Loose wires run along the axis of a robot's base joint and twist as it turns 180° each way. Design the holder for their lower, fixed end.

Measure from the joint axis, and from the ends of two M3 standoffs that stand 45 mm off it, 10 mm apart. The bundle is 6 mm thick and must lie on the axis, strapped against a 1.5 mm soft pad. The upper tie is 202 mm beyond the standoff ends, on the drive's side. Twist must stay under 650° per metre. The base's floor is 129 mm away on your side, and the wires need at least 25 mm of that to bend back to their plugs. Allow for a 20 N tug during fitting. The space is dry. We build 400 a year.

Twist sets the height. At 650° per metre, half a turn needs 277 mm between ties, so this one must be at least 75 mm out. I make the upright 95 high with the tie at 90.5. The span becomes 292 mm and the twist about 620° per metre, with 34 mm left for the wires to turn back.

The upright's face stands 4.5 mm off the axis: half the bundle plus the pad. Two round-ended notches leave a waist 7 mm wide, so the strap cannot slide.

It is a laser-cut angle in 5052-H32, 20 mm wide and 3 thick. That grade bends well at the 4 mm inside radius. A 20 N tug gives 20 × 90.5 / 30 = 60 MPa at the bend, well below yield. Tumbling rounds the edges that wires and strap could rub on. The foot reaches to 50 mm, 5 mm past the centres of the two 3.4 mm holes.

The model, in FreeCAD:

```python
"""Cable bracket J1, drawn upside down: Z is the joint axis and points down to the base's floor, from z = 0 at the standoff ends."""

import math

import FreeCAD as App
import Part
from FreeCAD import Vector

CLEARANCE = {2: 2.4, 2.5: 2.9, 3: 3.4, 4: 4.5, 5: 5.5, 6: 6.6, 8: 9, 12: 13.5}
BRACKET_OFFSET = 4.5
BRACKET_WAIST = (7, 3.5)
TIE_DROP = 4.5

# A round drive board with a cable hole, four screws and three notches for leads
LARGE_BOARD = {
    "circle": 90,
    "screw": 3,
    "pair": 10,  # between the two screws that carry the cable bracket
}

# An angle on two screws, whose upright holds the wires on a drive's axis
BASE_BRACKET = {
    "board": LARGE_BOARD,  # whose pair of screws it fits
    "width": 20,
    "thick": 3,
    "bend": 4,
    "height": 95,
}


def drill(shape, spots, d, start, end):
    holes = [Part.makeCylinder(d / 2, end - start, Vector(x, y, start)) for x, y in spots]
    return shape.cut(holes)


def bracket_spots(board):
    return [(-board["circle"] / 2, side * board["pair"] / 2) for side in (1, -1)]


def make_cable_bracket(kind):
    """The wires are tied on a pad at the waist of its upright"""
    thick, (waist, notch), board = kind["thick"], BRACKET_WAIST, kind["board"]
    width, height, bend = kind["width"], kind["height"], kind["bend"]
    length = (board["circle"] + width - board["pair"]) / 2 - BRACKET_OFFSET
    front = -BRACKET_OFFSET
    end = front - length

    # Both bends share one centre
    radius = bend + thick
    cx, cz = front - radius, radius
    diagonal = math.sqrt(0.5)

    def point(x, z):
        return Vector(x, -width / 2, z)

    def bend_arc(r):
        return Part.Arc(
            point(cx, cz - r),
            point(cx + r * diagonal, cz - r * diagonal),
            point(cx + r, cz),
        ).toShape()

    angle = Part.Wire([
        Part.makeLine(point(end, 0), point(cx, 0)),
        bend_arc(radius),
        Part.makeLine(point(front, cz), point(front, height)),
        Part.makeLine(point(front, height), point(front - thick, height)),
        Part.makeLine(point(front - thick, height), point(front - thick, cz)),
        bend_arc(bend),
        Part.makeLine(point(cx, thick), point(end, thick)),
        Part.makeLine(point(end, thick), point(end, 0)),
    ])
    bracket = Part.Face(angle).extrude(Vector(0, width, 0))

    # Corners at the free ends of both legs
    corners = [
        e for e in bracket.Edges
        if abs(e.Length - thick) < 1e-4
        and (abs(e.CenterOfMass.x - end) < 1e-4 or abs(e.CenterOfMass.z - height) < 1e-4)
    ]
    bracket = bracket.makeFillet(2, corners)

    # Notches for the tie, open to the sides
    z = height - TIE_DROP
    for side in (1, -1):
        inner = side * (waist + notch) / 2
        outer = side * width
        low, high = z - notch / 2, z + notch / 2
        slot = Part.Wire([
            Part.makeLine(Vector(front, outer, low), Vector(front, inner, low)),
            Part.Arc(
                Vector(front, inner, low),
                Vector(front, side * waist / 2, z),
                Vector(front, inner, high),
            ).toShape(),
            Part.makeLine(Vector(front, inner, high), Vector(front, outer, high)),
            Part.makeLine(Vector(front, outer, high), Vector(front, outer, low)),
        ])
        bracket = bracket.cut(Part.Face(slot).extrude(Vector(-thick, 0, 0)))

    return drill(bracket, bracket_spots(board), CLEARANCE[board["screw"]], 0, thick)


result = make_cable_bracket(BASE_BRACKET)
Part.show(result)
```
